A micro servo needs a lower cover that closes the case under motor and circuit board, seats the case screws and grips the lead against a 15 N tug; the closed servo drops into a 23.5×12 mm cut-out, lead first. From the middle of the base, in mm, x toward the motor: the case above ends at z 6.6 (23.34×11.64), with rebates 0.7 deep out to y ±5.42 (x −9 to 2.5) and x 11.27 (y ±3.1); 1 mm screws with 1.9×0.83 heads at (±10.4, ±4.55), 15 long at the lead end and 18 at the motor end, must end at z 18 and 18.6; a 9.2 wide board spans x −8.2 to 9.3, its underside at z 2.3, below a 10 mm round motor at x 5.3 with flats at x 1.3 and 9.3; a foam pad, 4×7 and 2 thick, is glued to the cover's floor under the motor and presses on the board. Three parallel 1.2 mm wires leave under a fixed 45° bevel, 3.9 wide, centred on x −10.87, z 3.12, at the foot of a tongue that comes down from the end wall of the case above to z 2.7; 200,000 a year.

The lead has to turn down inside the cut-out, so the base is chamfered at that end, 4.5 mm long and 2.2 mm high. A 4 mm slot opens there, and its floor rises as a 45° ramp parallel to the bevel above. The 0.9 mm between them squeezes the wires by a quarter when the screws are tight.

I mould the cover in PA6-GF30 with a 0.9 mm floor. Screw lengths put the head seats at z 3.0 at the lead end and z 0.6 at the motor end, in notches open at the corners. The heads at the motor end stand 0.23 mm proud of the base.

Lips 0.45 mm thick and 0.6 mm high enter the rebates and centre the cover. Four ledges reach under the board's edges but stop 0.2 mm short, so tightening the screws cannot bend it. Scallops in the side walls clear the motor. A small dimple with a pip marks the middle of the base.

CAD program (FreeCAD, mm):

```python
"""Bottom cover."""

import math
import FreeCAD as App
import Part
from FreeCAD import Vector

LENGTH, WIDTH, CORNER_R = 23.2, 11.5, 0.9  # at the case's upper seam, z 14.6, well above this cover
LOW_SEAM = 6.6
DECK = 14.6
TOP = 20.0
WALL = 0.9
DRAFT = 0.5
EDGE_R = 0.3
INNER_R = 0.25
SPREAD = (DECK - LOW_SEAM) * math.tan(math.radians(DRAFT))  # what the draft adds to each side at the lower seam
OUTPUT_X, CENTRES = -5.9, 5.7
MOTOR_CENTRES = 5.5
PIN_X = OUTPUT_X + CENTRES
MOTOR_X = PIN_X + MOTOR_CENTRES
DECK_UNDER = DECK - WALL
LIP_H = 0.6
LIP_END_X, LIP_END_Y, LIP_GAP = 8.9, 3.0, 2.9  # where the lips stop short of screw bosses and motor
REBATE = 0.45
RIB_W = 0.9
POCKET_PLAY = 0.03
CHAMFER_L, CHAMFER_H = 4.5, 2.2
SLOT_W = 4.0
NIP_X, NIP_Z, NIP_ANGLE, NIP_GAP, NIP_L = -10.55, 2.8, 45, 0.9, 1.1
SILL_X, SILL_W = -9.3, 6.4
NOTCH_R, MOTOR_END_SEAT, LEAD_END_SEAT = 1.15, 0.6, 3.0
DIMPLE_D, DIMPLE_DEPTH, PIP_D, PIP_H = 1.5, 0.2, 0.7, 0.15
LEDGE_XS, LEDGE_LAP, LEDGE_PLAY = (OUTPUT_X, 1.0), 0.45, 0.2  # the ledges stand clear, so only the pad presses on the board
SCREW_X, SCREW_Y = 10.4, 4.55
CLEARANCE_D = 1.15
SCREW_BOSS_R = 1.35
SCREWS = [(sx * SCREW_X, sy * SCREW_Y) for sx in (-1, 1) for sy in (-1, 1)]
MOTOR_D, MOTOR_FLATS, MOTOR_L = 10.0, 8.0, 10.6
BOARD_W = 9.2
BOARD_T = 0.8
BOARD_Z = DECK_UNDER - MOTOR_L - BOARD_T


def slope(degrees):
    return math.tan(math.radians(degrees))


def outline(length, width, radius, z, at):
    """A rectangle at the height z, with rounded corners if it has a radius."""
    x, y = length / 2 - radius, width / 2 - radius
    corners = [Vector(at[0] + sx * x, at[1] + sy * y, z) for sx, sy in ((1, 1), (-1, 1), (-1, -1), (1, -1))]
    if not radius:
        return Part.makePolygon(corners + corners[:1])
    arcs = [Part.makeCircle(radius, corner, Vector(0, 0, 1), 90 * i, 90 * (i + 1)) for i, corner in enumerate(corners)]
    edges = []
    for i, arc in enumerate(arcs):
        following = arcs[(i + 1) % 4]
        start, end = arc.valueAt(arc.LastParameter), following.valueAt(following.FirstParameter)
        edges += [arc, Part.makeLine(start, end)]
    return Part.Wire(edges)


def drafted_block(length, width, radius, z, to, angle=DRAFT, at=(0, 0)):
    """A block that has these sizes at z and narrows toward the height 'to'."""
    inset = abs(to - z) * slope(angle)
    foot = outline(length, width, radius, z, at)
    head = outline(length - 2 * inset, width - 2 * inset, radius - inset if radius else 0, to, at)
    return Part.makeLoft([foot, head], True, True)


def drafted_round(at, radius, z, to, angle=DRAFT):
    """A round that has this radius at z and narrows toward the height 'to'."""
    height = abs(to - z)
    base = Vector(at[0], at[1], z)
    cone = Part.makeCone(radius, radius - height * slope(angle), height, base, Vector(0, 0, to - z))
    # Turn the seam of a screw boss into the case's corner
    return cone.rotated(base, Vector(0, 0, 1), math.degrees(math.atan2(at[1], at[0])))


def crowned(solid, radius):
    """The solid with the edges of its bottom face rounded."""
    bottom = min(solid.Faces, key=lambda face: face.CenterOfMass.z)
    return solid.makeFillet(radius, bottom.Edges)


def in_nip(along, across):
    """(x, z) of a place in the lead's nip: from its middle inward along the lead, and across it toward the tongue."""
    angle = math.radians(NIP_ANGLE)
    return NIP_X + along * math.cos(angle) - across * math.sin(angle), NIP_Z + along * math.sin(angle) + across * math.cos(angle)


def prism(*points):
    """A solid across the whole case through (x, z) points."""
    corners = [Vector(x, -WIDTH, z) for x, z in points]
    return Part.Face(Part.makePolygon(corners + corners[:1])).extrude(Vector(0, 2 * WIDTH, 0))


def rim_lips(play, width, stop_x):
    """Strips along the four walls, as (x, y, length, width); they stand 'play' inside the walls' inner faces."""
    x, y = LENGTH / 2 - WALL - play - width / 2, WIDTH / 2 - WALL - play - width / 2
    return [((stop_x - LIP_END_X) / 2, side * y, stop_x + LIP_END_X, width) for side in (-1, 1)] + [(side * x, 0, width, 2 * LIP_END_Y) for side in (-1, 1)]


def case_room(seam, to, spread, rounds):
    """The hollow of a shell from its seam: the walls' inner faces, less four screw bosses, plus scallops (solids) for what is wider."""
    room = crowned(drafted_block(LENGTH - 2 * (WALL - spread), WIDTH - 2 * (WALL - spread), 0, seam, to), INNER_R)
    for screw in SCREWS:
        room = room.cut(drafted_round(screw, SCREW_BOSS_R + abs(to - seam) * slope(DRAFT), to, seam))
    for scallop in rounds:
        room = room.fuse(scallop).removeSplitter()
    return room


def motor_scallop(seam, to):
    """Room in the side walls for the motor's round sides."""
    scallop = crowned(drafted_round((MOTOR_X, 0), MOTOR_D / 2 + POCKET_PLAY + SPREAD, seam, to), INNER_R)
    return scallop.common(Part.makeBox(MOTOR_FLATS, 2 * WIDTH, 2 * TOP, Vector(MOTOR_X - MOTOR_FLATS / 2, -WIDTH, seam - TOP)))


def lower_shell(to):
    """The case's outline, from the lower seam up or down."""
    return drafted_block(LENGTH + 2 * SPREAD, WIDTH + 2 * SPREAD, CORNER_R + SPREAD, LOW_SEAM, to)


def lower_lips(play):
    """The inner half of the wall at the lower seam, away from screws, motor and lead."""
    strips = rim_lips(-SPREAD - REBATE - play, REBATE + play, MOTOR_X - LIP_GAP)
    return [strip for strip in strips if strip[0] > -LIP_END_X]


def bottom_wedge(offset):
    """What the chamfer takes off the bottom cover; with an offset, off its hollow."""
    rise = offset * math.hypot(1, CHAMFER_H / CHAMFER_L)
    foot = -LENGTH / 2 + CHAMFER_L
    return prism((foot + CHAMFER_L, rise - CHAMFER_H), (foot - 2 * CHAMFER_L, rise + 2 * CHAMFER_H), (foot - 2 * CHAMFER_L, rise - CHAMFER_H))


def screw_seat(x):
    return MOTOR_END_SEAT if x > 0 else LEAD_END_SEAT


def bottom_cover_skin():
    """The bottom cover's outside: chamfer, four open notches for the screw heads, and the dimple with its pip."""
    skin = lower_shell(0).cut(bottom_wedge(0))
    underside = [face for face in skin.Faces if face.normalAt(0, 0).z < -0.5]
    edges = [edge for face in underside for edge in face.Edges]
    skin = skin.makeFillet(EDGE_R, [edge for edge in edges if sum(edge.isSame(other) for other in edges) == 1])
    for x, y in SCREWS:
        outward = (x + math.copysign(NOTCH_R, x), y + math.copysign(NOTCH_R, y))
        skin = skin.cut(drafted_block(4 * NOTCH_R, 4 * NOTCH_R, NOTCH_R, 0, screw_seat(x), at=outward))
    skin = skin.cut(drafted_round((0, 0), DIMPLE_D / 2, 0, DIMPLE_DEPTH, 45))
    skin = skin.fuse(drafted_round((0, 0), PIP_D / 2, DIMPLE_DEPTH, DIMPLE_DEPTH - PIP_H, 30))
    return skin.removeSplitter()


side_wall, board_edge = WIDTH / 2 - WALL / 2, BOARD_W / 2 - LEDGE_LAP
(lip_x, lip_z), (crest_x, crest_z) = (in_nip(end * NIP_L / 2, -NIP_GAP / 2) for end in (-1, 1))

room = case_room(LOW_SEAM, WALL, SPREAD, [motor_scallop(LOW_SEAM, WALL)])
room = room.cut(bottom_wedge(WALL))
# The bosses thicken round the notches
for x, y in SCREWS:
    room = room.cut(drafted_round((x, y), NOTCH_R + WALL, 0, screw_seat(x) + WALL))
# The sill under the lead runs from boss to boss
room = room.cut(drafted_block(CHAMFER_L, SILL_W, 0, 0, crest_z, at=(SILL_X - CHAMFER_L / 2, 0)))

slot = drafted_block(2 * CHAMFER_L, SLOT_W, 0, LOW_SEAM, 0, at=(SILL_X - CHAMFER_L, 0))
slot = slot.cut(prism((lip_x, 0), (0, 0), (0, crest_z), (crest_x, crest_z), (lip_x, lip_z)))

cover = bottom_cover_skin().cut(room)
# Ledges under the board's edges
for x in LEDGE_XS:
    for side in (-1, 1):
        cover = cover.fuse(drafted_block(RIB_W, side_wall - board_edge, 0, WALL, BOARD_Z - LEDGE_PLAY, at=(x, side * (side_wall + board_edge) / 2)))
for x, y, length, width in lower_lips(0):
    cover = cover.fuse(drafted_block(length, width, 0, LOW_SEAM, LOW_SEAM + LIP_H, 2, (x, y)))
cover = cover.removeSplitter()
# Slot for the lead: open through the end wall, with a ramp up the sill
cover = cover.cut(slot)
for x, y in SCREWS:
    cover = cover.cut(Part.makeCylinder(CLEARANCE_D / 2, LOW_SEAM, Vector(x, y, 0)))

result = cover.removeSplitter()
Part.show(result)
```
